A belt pulley's hollow shaft runs upright in two ball bearings at up to 2,700 rpm. One nut clamps pulley and inner rings against a shoulder. The same distance piece is used twice in that stack: between the two inner rings, and between the upper ring and the pulley's hub.

- Shaft: 35 mm diameter.
- Bearings: 35 x 62 x 14, sealed. The inner ring's face ends at 43.6 mm diameter, and nothing that turns may touch the seal beyond it.
- The outer rings are held 10 mm apart, and the inner rings must match.
- A fixed retaining ring with a 54 mm opening surrounds the upper piece.
- Clamping force: up to 10 kN.
- Two per machine, 3,000 a year.

With the outer rings 10 mm apart, a different length here would push the balls sideways when the nut is tightened. The spacer is therefore 10 mm long, with both ends turned square.

Its outside is 42 mm, inside the 43.6 mm edge of the inner ring, so it presses on the ring and stays off the seal. It also clears the retaining ring by 6 mm all round. The bore of 35.2 mm slips over the shaft without having to locate on it.

That leaves a 3.4 mm wall. With 0.5 mm chamfers the end faces still have 290 mm², so 10 kN presses them with 34 MPa, which free-cutting steel takes easily. Turning from tube saves drilling out the middle. One part serves both places.

The model, in FreeCAD:

```python
"""Sleeve spacer."""

import FreeCAD as App
import Part
from FreeCAD import Vector

EDGE = 0.5

SLEEVE_BEARING = (35, 62, 14)
SPACER_L = 10
SLEEVE_D = SLEEVE_BEARING[0]

outer = Part.makeCylinder(42 / 2, SPACER_L)
bore = Part.makeCylinder((SLEEVE_D + 0.2) / 2, SPACER_L)
ring = outer.cut(bore)

rims = [e for e in ring.Edges if isinstance(e.Curve, Part.Circle)]
result = ring.makeChamfer(EDGE, rims)

Part.show(result)
```
